Inside a hot, sealed thyristor (125 °C), a spring has to hold a silver gate wire against the wafer through an insulating pusher. Heights are from the wafer's top. The 0.5 mm wire stands on the axis with a head 1 mm across and 0.3 mm high. Round it, a metal washer at cathode potential has a 9 mm hole, with its top at 1.1 mm; this hole must centre the pusher while the lid is off. Above is a fixed guide with a 4.8 mm bore, its mouth at 1.6 mm and its floor at 5.3 mm, both 1.5 mm higher before the lid closes. The spring, 3 mm outside, bears on that floor and works at 3.5 N when 2.9 mm long. The line uses 20,000 a year.

The pusher insulates, slides and stays hard at 125 °C, so I make it of alumina, dry pressed round a core pin and fired. All steps open along the axis, and the fits are loose enough for as-fired sizes.

A foot, 8.6 mm across, stands in the washer's hole with 0.2 mm all round. It is 0.7 mm thick, so it ends 0.1 mm below the washer's top and 0.6 mm below the guide.

The 4.6 mm stem brings the height to 4.5 mm. With the lid open 1.7 mm of it is still in the guide; with the lid closed it clears the floor by 0.5 mm.

A 0.6 mm bore passes the wire but not its head. The spring sits in a 3.2 mm pocket, 2.4 mm deep, whose floor is 2.1 mm above the foot's underside. That leaves the spring its 2.9 mm.

CAD program (OpenSCAD, mm):

```openscad
// Plunger. The foot stands in the cathode washer's hole and centres the contact while the lid is off.
// Z = 0 is the foot's underside, which rests on the wire's head, 0.3 mm above the wafer's top.

$fn = 96;

WASHER_HOLE = 9;
PLUNGER_D = 4.6;
PLUNGER_BORE = 0.6;
PLUNGER_H = 4.5;
PLUNGER_CHAMFER = 0.15;
FOOT_D = WASHER_HOLE - 0.4;
FOOT_H = 0.7;
SPRING_BORE = 3.2;
SPRING_SEAT = 2.1;

rotate_extrude()
    polygon([
        // foot
        [PLUNGER_BORE / 2, 0],
        [FOOT_D / 2 - PLUNGER_CHAMFER, 0],
        [FOOT_D / 2, PLUNGER_CHAMFER],
        [FOOT_D / 2, FOOT_H],
        // plunger, with a chamfer at its root and its rim
        [PLUNGER_D / 2 + PLUNGER_CHAMFER, FOOT_H],
        [PLUNGER_D / 2, FOOT_H + PLUNGER_CHAMFER],
        [PLUNGER_D / 2, PLUNGER_H - PLUNGER_CHAMFER],
        [PLUNGER_D / 2 - PLUNGER_CHAMFER, PLUNGER_H],
        // spring bore and seat
        [SPRING_BORE / 2, PLUNGER_H],
        [SPRING_BORE / 2, SPRING_SEAT],
        [PLUNGER_BORE / 2, SPRING_SEAT]
    ]);
```
